The last piece of a robot arm: it turns with the final reducer and carries whatever tool the customer bolts on.

- Tool side: ISO 9409-1-125-6-M10, that is a rim of 160 h8, a centre bore of 80 H7, six M10 threads and one 10 mm dowel hole on a 125 mm circle.
- Reducer side: the output face lies 24 mm behind the tool face. It has eight M8 threads, 16 mm deep, on a 62 mm circle, and round them a raised rim of 80 mm bore, 4 mm high. The fixed case, up to 104 mm across, stands 1 mm proud of the output face and must not be touched. Farther out, on a 121 mm circle, the heads of its screws end 3 mm short of the output face's level.
- Grease is pumped into the reducer through the middle of this piece, and the hole is then closed. An O-ring of 40 mm bore and 2 mm cord, in a groove of the output face, seals against this piece inside the ring of M8 screws.
- Load 80 kg, centred 250 mm ahead of the tool face; torque up to 670 N m.
- Oil splash. Tools are changed often. 1,500 a year.

Tools come and go, so threads and bore must wear well: steel C45 rather than aluminium, turned from bar and blackened against rust.

The disc is 19 mm thick, and the six M10 threads run right through it. The heads of the fixed case's screws lie 8 mm behind the disc, and a tool screw that reaches 27 mm deep would strike them as the flange turns. So the robot's manual must limit tool screws to 25 mm below the tool face. Behind it a boss of 79.98 mm, 5 mm long, enters the reducer's 80 mm rim and centres the flange. It also holds the disc 4 mm off the fixed case and 1 mm off the rim.

The eight M8 screws go in from the tool side, through the floor of the 8 mm deep centre bore. Counterbores 8.5 mm deep sink their heads below that floor, out of the tool's way, and leave 7.5 mm of steel under them. With about 28 kN preload each and a friction of 0.15, they hold 8 x 28,000 x 0.15 x 0.031 = 1,040 N m, against 670.

An M10 hole in the centre lets grease in and takes a plug. A small notch in the rear rim marks the axis's zero.

The model, in FreeCAD:

```python
"""Tool flange."""

import math
import FreeCAD as App
import Part
from FreeCAD import Vector


def evenly(count, start=0):
    return tuple(start + 360 * k / count for k in range(count))


def ring(pcd, angles):
    return [Vector(pcd / 2 * math.cos(math.radians(a)), pcd / 2 * math.sin(math.radians(a)), 0) for a in angles]


def rod(d, start, end, place=Vector()):
    return Part.makeCylinder(d / 2, end - start, place + Vector(0, 0, start))


def notch(z, angle, radius):
    """The witness notch of an axis, milled across the rim of a joint face."""
    length, width, depth = NOTCH
    inner, outer, side = radius - length / 2, radius + length / 2, width / 2
    corner = side - 0.01
    bend = corner * (1 - math.sqrt(0.5))
    z -= depth
    a = Vector(outer, -side, z)
    b = Vector(outer, side, z)
    c = Vector(inner + corner, side, z)
    d = Vector(inner, side - corner, z)
    e = Vector(inner, corner - side, z)
    f = Vector(inner + corner, -side, z)
    edges = [
        Part.LineSegment(a, b).toShape(),
        Part.LineSegment(b, c).toShape(),
        Part.Arc(c, Vector(inner + bend, side - bend, z), d).toShape(),
        Part.LineSegment(d, e).toShape(),
        Part.Arc(e, Vector(inner + bend, bend - side, z), f).toShape(),
        Part.LineSegment(f, a).toShape(),
    ]
    slot = Part.Face(Part.Wire(edges)).extrude(Vector(0, 0, 2 * depth))
    return slot.rotated(Vector(0, 0, 0), Vector(0, 0, 1), angle)


FLANGE_REACH = 175
LEAD = 0.6
SLIP = 0.04
SNUG = 0.02
CLEAR = {4: 4.5, 5: 5.5, 6: 6.6, 8: 9, 10: 11, 12: 13.5, 16: 17.5, 20: 24}
NOTCH = (10, 2.4, 1)
RV6_OUT_H, RV6_OUT_PCD, RV6_OUT_ANGLES = 25, 62, evenly(8, 22.5)
RV6_MARK_ANGLE = 202.5
RV6_LIP_BORE = 80  # a pilot rim on the output face
HAND_END = 126
FLANGE_D, FLANGE_H, FLANGE_PCD, FLANGE_BORE, FLANGE_BORE_H = 160 - SLIP, 19, 125, 80, 8  # the rim is 160 h8, the bore 80 H7
FLANGE_SEAT = FLANGE_REACH - HAND_END - RV6_OUT_H
FLANGE_BOSS = RV6_LIP_BORE - SNUG

# rim, boss and centre bore, as (radius, z) corners
rim, boss, bore = FLANGE_D / 2, FLANGE_BOSS / 2, FLANGE_BORE / 2
profile = [
    (0, -FLANGE_BORE_H),
    (bore, -FLANGE_BORE_H),
    (bore, -LEAD),
    (bore + LEAD, 0),
    (rim - LEAD, 0),
    (rim, -LEAD),
    (rim, -FLANGE_H + LEAD),
    (rim - LEAD, -FLANGE_H),
    (boss, -FLANGE_H),
    (boss, -FLANGE_SEAT + LEAD),
    (boss - LEAD, -FLANGE_SEAT),
    (0, -FLANGE_SEAT),
]
points = [Vector(r, 0, z) for r, z in profile]
flange = Part.Face(Part.makePolygon(points + points[:1])).revolve(Vector(0, 0, 0), Vector(0, 0, 1), 360)

# witness notch
cutters = [notch(-FLANGE_H, RV6_MARK_ANGLE, FLANGE_D / 2 - 2)]

# tool screws, M10
cutters += [rod(10, -FLANGE_H - 1, 1, p) for p in ring(FLANGE_PCD, evenly(6))]

# dowel
cutters += [rod(10, -FLANGE_H - 1, 1, p) for p in ring(FLANGE_PCD, (90,))]

# grease inlet, M10
cutters.append(rod(10, -FLANGE_SEAT - 1, -FLANGE_BORE_H + 1))

# carrier screws, M8 with counterbored heads
for p in ring(RV6_OUT_PCD, RV6_OUT_ANGLES):
    cutters.append(rod(CLEAR[8], -FLANGE_SEAT - 1, -FLANGE_BORE_H + 1, p))
    cutters.append(rod(14, -FLANGE_BORE_H - 8.5, -FLANGE_BORE_H + 1, p))

result = flange.cut(cutters)
Part.show(result)
```
